- Job: the spring of a prosthetic foot. It carries the ankle adapter, gives at the toe and returns energy at push-off.
- Datum: the adapter's flat underside, on the ankle's vertical axis.
- Adapter: 42 mm wide, flat from 38 to 4 mm behind the axis, then curving upward at 300 mm radius to 21 mm in front. Two M8 threads, 26 mm apart, 28 mm behind.
- Sole strip: its top is 36.2 mm below the datum. Two M4 screws come up through it, 23 mm apart, 127 mm in front.
- Heel wedge: a 7 mm barbed rubber stud with a neck 4.5 mm long, 51 mm behind.
- Room: 48.4 mm wide at the toe, ending 143 mm in front; up to 62 mm behind.
- Load: 1,766 N upward at the M4 screws, at every push-off of a 150 kg wearer. Uneven ground.
- Damp shoe. 1,500 a year.

The load bends a short leaf hard, so it needs a high elastic limit: 42CrMo4 bar, bent soft, milled to its taper, drilled, hardened to 48 HRC, then shot-peened all over. Paint keeps the damp off.

The leaf is 48 mm wide, which the toe pocket allows. It is 6 mm thick under the adapter and 3 mm at the toe, so that the stress stays nearly even. At 67 mm from the toe screws it is 4.24 mm thick: 1,766 × 67 / (48 × 4.24² / 6) = 820 MPa. That comes back at every step, so fatigue decides. At 48 HRC the steel's strength is about 1,550 MPa; with a milled skin it lasts under roughly 0 to 670 MPa, which is too little, and shot-peened under roughly 0 to 900. So the leaf must not go out unpeened, and as the margin is thin, samples must first stand two million push-offs at full load. Under load it rolls only some 3 mm forward onto the adapter's curve: it bends there to a radius of 210,000 × (48 × 6³ / 12) / (1,766 × 131) = 784 mm, far slacker than the curve's 300 mm. The curve spares the leaf a sharp edge, but doesn't prop it under overload.

Between 24 and 110 mm in front its underside drops 30 mm to meet the sole strip. A 3 mm slot, 24 mm long, splits the toe, but hardly helps on uneven ground: only 11 mm of each half is free behind the screws, and the whole load on one half bends it by 1,766 × 11³ / (3 × 210,000 × 22.5 × 3³ / 12) = 0.07 mm. The leaf's own twist gives about 2°; the soft foot shell and the shoe must take the rest. A slot that ran 67 mm behind the screws would be no cure: one half alone would bear 1,750 MPa there. The tail thins from 6 to 2 mm, which lets the stud's short neck pass through and catch.

CAD program (build123d, mm):

```python
"""Main spring. The origin is on the ankle's axis at the leaf's underside, 6 mm below the adapter's; z points up and the toe to -y."""

import math
from collections import namedtuple
from build123d import *

Cut = namedtuple("Cut", "tool d depth pitch", defaults=[0])
Bore = namedtuple("Bore", "name at along cuts")
COARSE = {2.5: 0.45, 3: 0.5, 4: 0.7, 5: 0.8, 6: 1, 8: 1.25, 10: 1.5}
DRILL_POINT = 140
SIDES = (1, -1)
UP = (0, 0, 1)
FLIP = Rot(180, 0, 0)


def sin(degrees):
    return math.sin(math.radians(degrees))


def tan(degrees):
    return math.tan(math.radians(degrees))


def tapped(d, depth, pitch=0, drilled=0):
    pitch = pitch or COARSE[d]
    return [Cut("drill", round(d - pitch + 0.001, 1 if d > 3 else 2), drilled or depth + 2 * pitch), Cut("tap", d, depth, pitch)]


def facing(at, way):
    """A place whose z points along way."""
    return Plane(at, z_dir=way).location


def sideways(side, x, y=0, z=0):
    """A place x off the middle plane, with its z pointing outward."""
    return Pos(side * x, y, z) * Rot(0, side * 90, 0)


ANKLE_HEIGHT = 58  # from the ground to the centre about which the ankle is aligned
HEAD_TOP = 18
SHELL_FLOOR = 24
LEAF_W, LEAF_CORNER, TOE_SPLIT_W, TOE_SAW_D = 48, 12, 3, 125
BASE_T = 0.8
MAIN_T = 6
MAIN_TIP_T = 3
LEAF_R = 64
ADAPTER_TAIL = 38
ADAPTER_T = 15
ROCKER_Y = 4
ROCKER_R = 300
ADAPTER_BOLT = (13, 28)
TOE_BOLT = (11.5, -127)
ADAPTER_Z = ANKLE_HEIGHT + HEAD_TOP - ADAPTER_T
MAIN_Z = ADAPTER_Z - MAIN_T
TOE_DROP, KNUCKLE_Y, BALL_Y = SHELL_FLOOR + BASE_T - MAIN_Z, -24, -110
Leaf = namedtuple("Leaf", "heel tip split")
MAIN_LEAF = Leaf(58, -140, 24)
MAIN_TOP = [(MAIN_LEAF.heel, 2), (ADAPTER_TAIL + 1, MAIN_T, 12), (KNUCKLE_Y, MAIN_T, LEAF_R), (BALL_Y, TOE_DROP + MAIN_TIP_T, LEAF_R), (MAIN_LEAF.tip, TOE_DROP + MAIN_TIP_T)]
MAIN_UNDER = [(MAIN_LEAF.heel, 0), (ROCKER_Y, 0, ROCKER_R), (KNUCKLE_Y + 1, 0.6, LEAF_R), (BALL_Y - 0.5, TOE_DROP, LEAF_R), (MAIN_LEAF.tip, TOE_DROP)]
WEDGE_STUD_Y = 51
WEDGE_STUD_D = 7
MAIN_HOLES = [*[Bore("adapter bolt", (s * ADAPTER_BOLT[0], ADAPTER_BOLT[1], 0), UP, [Cut("drill", 8.5, MAIN_T + 3)]) for s in SIDES],
              Bore("wedge stud", (0, WEDGE_STUD_Y, 0), UP, [Cut("drill", WEDGE_STUD_D, MAIN_T)]),
              *[Bore("toe bolt", (s * TOE_BOLT[0], TOE_BOLT[1], TOE_DROP), UP, tapped(4, MAIN_TIP_T + 2)) for s in SIDES]]


def outline(*items):
    """A face through corners (x, y), rounded corners (x, y, r) and [lists of points] that a spline follows."""
    runs = [[Vector(p) for p in item] if isinstance(item, list) else [Vector(item[:2])] for item in items]
    edges, ends = [], []
    for k, (item, run) in enumerate(zip(items, runs)):
        if isinstance(item, list):
            edges.append(Edge.make_spline(run))
        elif len(item) == 3:
            a, b = (runs[k - 1][-1] - run[0]).normalized(), (runs[(k + 1) % len(runs)][0] - run[0]).normalized()
            half = a.get_angle(b) / 2
            run = [run[0] + a * item[2] / tan(half), run[0] + (a + b).normalized() * item[2] * (1 / sin(half) - 1), run[0] + b * item[2] / tan(half)]
            edges.append(Edge.make_three_point_arc(*run))
        ends.append((run[0], run[-1]))
    edges += [Edge.make_line(a[1], b[0]) for a, b in zip(ends, ends[1:] + ends[:1]) if (a[1] - b[0]).length > 1e-6]
    face = Face(Wire(edges))
    return face if face.normal_at().Z > 0 else -face


def spin(profile, mode=Mode.ADD):
    """Revolves (d, z) corners about z; (d, z, r) is reached by an arc."""
    points = [Vector(0, 0, profile[0][1]), *(Vector(p[0] / 2, 0, p[1]) for p in profile), Vector(0, 0, profile[-1][1])]
    edges = []
    for a, b, corner in zip(points, points[1:] + points[:1], [*profile, (), ()]):
        if len(corner) == 3:
            rise = corner[2] - math.sqrt(corner[2] ** 2 - (b - a).length ** 2 / 4)
            edges.append(Edge.make_three_point_arc(a, (a + b) / 2 + Vector(0, 1, 0).cross(b - a).normalized() * rise, b))
        elif (b - a).length > 1e-6:
            edges.append(Edge.make_line(a, b))
    return revolve(Face(Wire(edges)), Axis.Z, mode=mode)


def peg(place, d, z0, z1, draft=0, mode=Mode.ADD):
    """A round boss or hole along a place's z, d across at z0 and narrowing by the draft toward z1."""
    plane, h = Plane(place * Pos(0, 0, z0) * (FLIP if z1 < z0 else Pos())), abs(z1 - z0)
    add(Solid.make_cone(d / 2, d / 2 - h * tan(draft), h, plane) if draft else Solid.make_cylinder(d / 2, h, plane), mode=mode)


def drill(holes):
    """Cuts drilled, bored, reamed, tapped and countersunk holes."""
    for hole in holes:
        for tool, d, depth, _ in hole.cuts:
            profile = {"drill": [(d, 0), (d, depth), (0, depth + d / 2 / tan(DRILL_POINT / 2))], "sink": [(d, 0), (0, d / 2)],
                       "edge": [(d + 2 * depth, 0), (d - 1, depth + 0.5)]}.get(tool, [(d, 0), (d, depth)])
            add(facing(hole.at, hole.along) * spin(profile, Mode.PRIVATE), mode=Mode.SUBTRACT)


def rounded_box(w, length, r):
    return outline(*((x * w / 2, y * length / 2, r) for x, y in ((1, 1), (-1, 1), (-1, -1), (1, -1))))


def leaf_plan(leaf, gap=0):
    return Pos(0, (leaf.heel + leaf.tip) / 2) * rounded_box(LEAF_W + 2 * gap, leaf.heel - leaf.tip + 2 * gap, LEAF_CORNER + gap)


TOE_SAW = (MAIN_LEAF.tip + MAIN_LEAF.split - TOE_SAW_D / 2, TOE_DROP + MAIN_TIP_T / 2)  # where the centre of the saw that splits the toe stops


def main_side():
    return Plane.YZ * outline(*MAIN_UNDER, *MAIN_TOP[::-1])


with BuildPart() as spring:
    extrude(main_side(), LEAF_W, both=True)
    extrude(leaf_plan(MAIN_LEAF), LEAF_W, both=True, mode=Mode.INTERSECT)
    peg(sideways(1, 0, *TOE_SAW), TOE_SAW_D, -TOE_SPLIT_W / 2, TOE_SPLIT_W / 2, mode=Mode.SUBTRACT)
    drill(MAIN_HOLES)

result = spring.part
```
